This plate closes the round centre frame of a spraying drone and carries its packs. Angles and radii are from the frame's centre.

- Six hinge blocks at 30° and every 60°, 42 mm wide, ending at radius 214 where the arm lands. Each has M4 threads at radius 197, 15.5 mm either side, and a 4 mm dowel at radius 202. A 4 mm cheek stands on each side of every block.
- Each block pushes inward with 1 kN.
- Wall tabs, 12 × 1.5 mm, at radius 197.25, 12° either side of 0° and every 60°.
- M3 spacers: twelve at radius 184 from 15°, one at radius 209, 234°.
- Battery tray: eight M3 screws at the corners of 204 × 110 and 74 × 143 mm, turned −60°. Electronics below need access under it.
- Pack sockets, 24 × 13 mm, at (108, −110) and (−108, 110), with M3 screws 18 mm either side in X.
- Mast: M5 at (221, 0), 2 mm dowel at (226.2, 0), 12 mm cable grommet at (172, 0).
- Outdoor use; 200 a year.

The plate works in its own plane, so I cut it flat from 2 mm 6061-T6 by laser and anodise it. If one dowel took a block's whole 1 kN, bearing would be 1,000 / (4 × 2) = 125 MPa, which the sheet stands.

The disc is 402 mm across, with a 50 mm wide tongue over each block and its cheeks. The tongues end at radius 213.5, half a millimetre short of the blocks, so an arm lands on the block and never on the plate's edge. Two more tongues reach the mast and the outer spacer.

A 178 × 120 mm hatch with 24 mm corners lies inside the tray's screws and gives access to the electronics. Sheet of 2 mm holds only four turns of M3, so the tray and sockets get 4.2 mm holes for clinch nuts. The wall slots have 0.25 mm of play all round. Dowel holes are reamed to 4.05 mm, so they locate the blocks and still slip on.

The part in build123d (millimetres):

```python
"""Top plate."""

import math
from collections import namedtuple
from build123d import *

PLATE_T = 2
PLATE_R, WALL_R, WALL_T = 201, 198, 1.5
ARM_ANGLES = [30 + 60 * k for k in range(6)]
TAB_W, TAB_ANGLE, TAB_PLAY = 12, 12, 0.25  # tabs of the wall in slots of the plates
SPACER_R = 184  # twelve spacers behind the wall
EAR_R, EAR_ANGLE = 209, 234  # one spacer stands outside the wall
GROMMET_HOLE = 12
MAST_GROMMET = (172, 0)
CLEAR = {2.5: 2.9, 3: 3.4, 4: 4.5, 5: 5.5}  # clearance holes
CLINCH_HOLE = 4.2
DOWEL_SLIP = 4.05
PIVOT_R = 221
STOP_X = -7
BLOCK_W = 42
BLOCK_SCREW_X, BLOCK_SCREW_Y, BLOCK_DOWEL_X = -24, 15.5, -19
CHEEK_T = 4
PACK_ANGLE = -60
TRAY_SCREWS = [(204, 110), (74, 143)]
HATCH = (178, 120)
HATCH_R = 24
SOCKETS, SOCKET_SCREW_X, SOCKET_CUT = [(108, -110), (-108, 110)], 18, (24, 13)
MAST_X = 221
MAST_DOWEL, MAST_DOWEL_X = (2, 6), 5.2  # keeps the compass's heading
UP = (Align.CENTER, Align.CENTER, Align.MIN)
SIDES = (-1, 1)
Bore = namedtuple("Bore", "at along d depth tap thread ream pitch sink", defaults=(0, 0, False, 0, 0))


def sin(degrees):
    return math.sin(math.radians(degrees))


def cos(degrees):
    return math.cos(math.radians(degrees))


def tan(degrees):
    return math.tan(math.radians(degrees))


def polar(radius, degrees):
    return radius * cos(degrees), radius * sin(degrees)


def turned(x, y, degrees):
    return x * cos(degrees) - y * sin(degrees), x * sin(degrees) + y * cos(degrees)


def corners(length, width):
    return [(a * length / 2, b * width / 2) for a in SIDES for b in SIDES]


def circle_of(diameter, count, start=0):
    return [polar(diameter / 2, start + 360 * k / count) for k in range(count)]


def facing(at, along):
    return Plane(at, z_dir=along).location


def drill(bores):
    """Cuts drilled, reamed and tapped holes into the part that is being built."""
    with BuildPart() as holes:
        for hole in bores:
            with Locations(facing(hole.at, hole.along)):
                Cylinder(hole.d / 2, hole.depth, align=UP)
                with Locations((0, 0, hole.depth)):
                    Cone(hole.d / 2, 0, hole.d / 2 / tan(59), align=UP)
                if hole.tap:
                    Cylinder(hole.tap / 2, hole.thread, align=UP)
                if hole.sink:
                    Cone(hole.sink / 2, 0, hole.sink / 2, align=UP)
    add(holes.part, mode=Mode.SUBTRACT)


def outline(points, plane=Plane.XY):
    """A closed sketch through (x, y) or (x, y, corner radius)."""
    with BuildSketch(plane) as sketch:
        Polygon(*[p[:2] for p in points], align=None)
        for x, y, radius in (p for p in points if len(p) == 3):
            fillet(sketch.vertices().sort_by_distance((x, y, 0))[0], radius)
    return sketch.sketch


SPACERS = circle_of(2 * SPACER_R, 12, 15) + [polar(EAR_R, EAR_ANGLE)]
TRAY_HOLES = [hole for size in TRAY_SCREWS for hole in corners(*size)]
TRAY_POSTS = [turned(x, y, PACK_ANGLE) for x, y in TRAY_HOLES]
SOCKET_POSTS = [(x + s * SOCKET_SCREW_X, y) for x, y in SOCKETS for s in SIDES]
PLATE_BORES = [Bore((*polar(PIVOT_R + BLOCK_DOWEL_X, a), PLATE_T), (0, 0, -1), DOWEL_SLIP, PLATE_T + 1, ream=True) for a in ARM_ANGLES]
TOP_PLATE_BORES = PLATE_BORES + [Bore((MAST_X + MAST_DOWEL_X, 0, PLATE_T), (0, 0, -1), MAST_DOWEL[0] + 0.1, PLATE_T + 1)]


def plate_sketch(tongue_x, tongue_w):
    """The plate's outline, with a tongue at each hinge and under the mast and the ear for the outer spacer, the wall's slots, and the screw holes for blocks, mast and spacers."""
    with BuildSketch() as sketch:
        Circle(PLATE_R)
        with PolarLocations(PIVOT_R + tongue_x, 6, ARM_ANGLES[0]):
            Rectangle(30, tongue_w, align=(Align.MAX, Align.CENTER))
        add(outline([polar(PLATE_R - 8, EAR_ANGLE - 5), (*polar(EAR_R + 8, EAR_ANGLE - 2), 5), (*polar(EAR_R + 8, EAR_ANGLE + 2), 5), polar(PLATE_R - 8, EAR_ANGLE + 22)]))
        add(outline([(PLATE_R - 3, -24), (MAST_X + 12, -10, 8), (MAST_X + 12, 10, 8), (PLATE_R - 3, 24)]))
        with Locations((MAST_X, 0)):
            Circle(CLEAR[5] / 2, mode=Mode.SUBTRACT)
        for side in SIDES:
            with PolarLocations(WALL_R - WALL_T / 2, 6, side * TAB_ANGLE):
                Rectangle(WALL_T + 2 * TAB_PLAY, TAB_W + 2 * TAB_PLAY, mode=Mode.SUBTRACT)
        with Locations(*[turned(PIVOT_R + BLOCK_SCREW_X, s * BLOCK_SCREW_Y, a) for a in ARM_ANGLES for s in SIDES]):
            Circle(CLEAR[4] / 2, mode=Mode.SUBTRACT)
        with Locations(*SPACERS):
            Circle(CLEAR[3] / 2, mode=Mode.SUBTRACT)
    return sketch.sketch


with BuildPart() as plate:
    with BuildSketch():
        add(plate_sketch(STOP_X - 0.5, BLOCK_W + 2 * CHEEK_T))
        RectangleRounded(*HATCH, HATCH_R, rotation=PACK_ANGLE, mode=Mode.SUBTRACT)  # hatch under the tray
        with Locations(*TRAY_POSTS, *SOCKET_POSTS):
            Circle(CLINCH_HOLE / 2, mode=Mode.SUBTRACT)
        with Locations(*SOCKETS):
            RectangleRounded(SOCKET_CUT[0] + 0.4, SOCKET_CUT[1] + 0.4, 1, mode=Mode.SUBTRACT)
        with Locations(MAST_GROMMET):
            Circle(GROMMET_HOLE / 2, mode=Mode.SUBTRACT)
    extrude(amount=PLATE_T)
    drill(TOP_PLATE_BORES)

result = plate.part
```
